Inside a soft robot tongue, two hinged edges are lifted by one doubled line, 0.4 mm thick. A micro servo winds the line on this part.

What is given:

- Servo shaft: 20-tooth spline, 4.8 mm across with teeth 0.25 mm high, engaging over 3 mm. An M2 x 6 screw with a 4 mm head holds the part on from the outer end.
- The two halves of the line leave side by side, level, 4 mm below the shaft's axis.
- Each half moves about 2 mm and keeps one further turn wound on.
- The loop's knot must hook on without tools.
- Pull at the servo's stall: 45 N.
- A deck lies 9.5 mm below the axis.

Five are made each year. The part goes on and comes off by hand.

The line must leave 4 mm below the axis. With half its thickness taken off, that sets the core at 7.6 mm diameter.

The spline decides the process. Its teeth are finer than a filament nozzle can lay, while resin printing can form them, with the socket facing up so that it stays clean. Resin is brittle, so the socket is 0.05 mm larger than the shaft and slides on instead of being pressed. The wall round it is still 1.4 mm.

The 2 mm of travel is only about 29° of turn, so there is little line to store. Two flanges of 10.5 mm diameter and 1.2 mm thickness leave 2.1 mm between them, enough for both halves with their extra turns. A 0.9 mm notch in the outer flange takes the doubled line, and the knot hooks behind it. The whole part is 4.5 mm high, with a 2.4 mm hole for the centre screw.

CAD program (CadQuery, mm):

```python
"""Groove drum. z runs along the servo's shaft, which lies level in the tongue, from the socket's mouth at 0 to the outer end. Turn the part over to print it."""

from math import cos, pi, sin
import cadquery as cq

M2_CLEAR = 2.4
MICRO_SPLINE, MICRO_TEETH, MICRO_SPLINE_TOP = 4.8, 20, 31
HORN_FOOT = 28
HORN_H = 4.5
DRUM_D, DRUM_FLANGE, DRUM_FLANGE_T, DRUM_NOTCH = 7.6, 10.5, 1.2, 0.9  # winds the groove tendons
DRUM_PLAY = 0.05


def rod(d, z0, z1):
    """Cylinder along z."""
    return cq.Workplane("XY", origin=(0, 0, z0)).circle(d / 2).extrude(z1 - z0)


def spline_socket(d, teeth, depth, screw):
    points = [((d / 2 - 0.25 * (k % 2)) * cos(k * pi / teeth), (d / 2 - 0.25 * (k % 2)) * sin(k * pi / teeth)) for k in range(2 * teeth)]
    socket = cq.Workplane("XY").polyline(points).close().extrude(depth)
    return socket.union(rod(screw, 0, 2 * depth))


# the tendons' knot hooks in here
notch = (
    cq.Workplane("XY", origin=(0, DRUM_D / 2 - 0.1, HORN_H - DRUM_FLANGE_T))
    .box(DRUM_NOTCH, DRUM_FLANGE - (DRUM_D / 2 - 0.1), DRUM_FLANGE_T, centered=(True, False, False))
)

drum = (
    rod(DRUM_D, 0, HORN_H)
    .union(rod(DRUM_FLANGE, 0, DRUM_FLANGE_T))
    .union(rod(DRUM_FLANGE, HORN_H - DRUM_FLANGE_T, HORN_H))
    .cut(notch)
    .cut(spline_socket(MICRO_SPLINE + DRUM_PLAY, MICRO_TEETH, MICRO_SPLINE_TOP - HORN_FOOT, M2_CLEAR))  # fits the 20-tooth micro servo spline
)

result = drum
```
